The stator of a small motor has to plug into its circuit board. This part holds the five pins, three at up to 16 A and two for a thermistor. It sits between the coils and an aluminium plate whose upper face is z = 0.

The plate is 1.5 thick, with Ø3.6 holes at (0, 22.2), (±9, 20.3) and (±15.6, 24.6) from the motor's axis. The pins have a knurled shank Ø1.6 × 3 with a Ø2.2 collar below it. They must not touch the plate. When the board goes on, its sockets push the pins upward.

The coils' ends are at z = 2.35. Wedge-shaped gaps between coils are open at 67.5° and 112.5°, from radius 27 to 29.2, and at least 10 deep from z = 0. At those radii they are 1.8 and 2.4 wide. A Ø40.2 ledge stands inside, and the free room ends at radius 32.9. The windings are class F. We build 1,500 motors a year.

Live pins beside hot windings call for a stiff, flame-retardant insulator. Class F lets the coils that it touches reach 155 °C, so this is PPS-GF40, which withstands about 200 °C in long service. PBT-GF30 V0 is stiff and flame-retardant too, but withstands only about 130 °C, 25 °C too little. PPS-GF40 is more brittle, so pins must be pressed into the first mouldings and the sleeves checked for cracks. Its mould has to run at about 140 °C, or the plastic doesn't crystallise fully. Five sleeves, two pegs and a rib in one small piece suit a simple two-plate mould.

The base is an arc 1 thick, from radius 20.3 to 31.2. Round each pin a sleeve runs 2 down, so it ends 0.5 below the plate and keeps the metal apart. It tapers from Ø3.5 by 2° for the mould. The holes are 1.52, which grips the 1.6 knurl.

Two wedge pegs, 8.5 long, go up into the gaps between coils with 0.05 a side for glue, and fix the block's place. They have only 0.5° of draft, to fill the gap over their length. A rib between them rises to 0.05 under the coils' ends. When the board is pushed on, the force goes from the collars through the sleeves and the base to the rib, which stops the block against the coils.

The part in build123d (millimetres):

```python
"""Terminal block, moulded in PPS-GF40. Holds the stator's five pins; z = 0 lies on the carrier's plate"""

from math import cos, radians, sin, tan
from build123d import *

HEIGHT = 31
CHAMFER = 0.3
MAGNET_L = 10
MAGNET_DEPTH = 4.9
TEETH = 24
SHEET, SHEETS = 0.35, 28
STACK_H = SHEET * SHEETS
TOOTH_W = 2.6
EPOXY = 0.15
WIRE_PITCH = 0.6
PHASE_PINS = {"A": (9, 20.3), "B": (0, 22.2), "C": (-9, 20.3)}
NTC_PINS = ((15.6, 24.6), (-15.6, 24.6))
BLOCK_RS, BLOCK_ANGLES, BLOCK_T, BLOCK_CORNER = (20.3, 31.2), (52, 128), 1, 1
SLEEVE_D = 3.5
SLEEVE_H = 2
SLEEVE_DRAFT = 2
PEG_RS, PEG_H, PEG_ANGLES, PEG_DRAFT, PEG_GLUE = (27, 29.2), 8.5, (67.5, 112.5), 0.5, 0.05  # wedges in two winding slots
RIB_RS = (27.1, 28.8)  # from peg to peg; the block stands on the coils' ends with it
PIN_KNURL_D = 1.6
PIN_PRESS = 0.08
PLATE_Z = 11
PLATE_T = 1.5
MAGNET_Z = HEIGHT - MAGNET_DEPTH - MAGNET_L
STACK_Z = MAGNET_Z + (MAGNET_L - STACK_H) / 2
COIL_END_Z = STACK_Z - EPOXY - 2 * WIRE_PITCH
PLATE_TOP = PLATE_Z + PLATE_T
BLOCK_TOP = PLATE_TOP + BLOCK_T
PINS = [*PHASE_PINS.values(), *NTC_PINS]
ON_FLOOR = (Align.CENTER, Align.CENTER, Align.MIN)


def polar(radius, angle, across=0):
    """The point at a radius and angle, shifted sideways by across."""
    a = radians(angle)
    return radius * cos(a) - across * sin(a), radius * sin(a) + across * cos(a)


def ring_sector(inner, outer, start, end):
    with BuildSketch(mode=Mode.PRIVATE) as sector:
        Circle(outer)
        Circle(inner, mode=Mode.SUBTRACT)
        Polygon((0, 0), polar(2 * outer, start), polar(2 * outer, end), align=None, mode=Mode.INTERSECT)
    return sector.sketch


half, flank = 180 / TEETH, TOOTH_W / 2 + EPOXY + 2 * WIRE_PITCH + PEG_GLUE
with BuildPart() as block:
    with BuildSketch() as arc:
        add(ring_sector(*BLOCK_RS, *BLOCK_ANGLES))
        fillet(arc.vertices(), BLOCK_CORNER)
    extrude(amount=BLOCK_T)
    with BuildSketch(Plane.XY.offset(BLOCK_T)):
        for angle in PEG_ANGLES:
            Polygon(*[polar(r, angle + side * half, -side * flank) for r, side in zip((*PEG_RS, *PEG_RS[::-1]), (-1, -1, 1, 1))], align=None)
    extrude(amount=PEG_H, taper=PEG_DRAFT)
    chamfer(block.edges().group_by(Axis.Z)[-1], CHAMFER)
    with BuildSketch(Plane.XY.offset(BLOCK_T)):
        add(ring_sector(*RIB_RS, *PEG_ANGLES))
    extrude(amount=COIL_END_Z - BLOCK_TOP - PEG_GLUE)
    with Locations([(x, y, -SLEEVE_H) for x, y in PINS]):
        Cone(SLEEVE_D / 2 - SLEEVE_H * tan(radians(SLEEVE_DRAFT)), SLEEVE_D / 2, SLEEVE_H, align=ON_FLOOR)
        chamfer(block.edges().group_by(Axis.Z)[0], CHAMFER)
        Cylinder((PIN_KNURL_D - PIN_PRESS) / 2, SLEEVE_H + BLOCK_T, align=ON_FLOOR, mode=Mode.SUBTRACT)

result = block.part
```
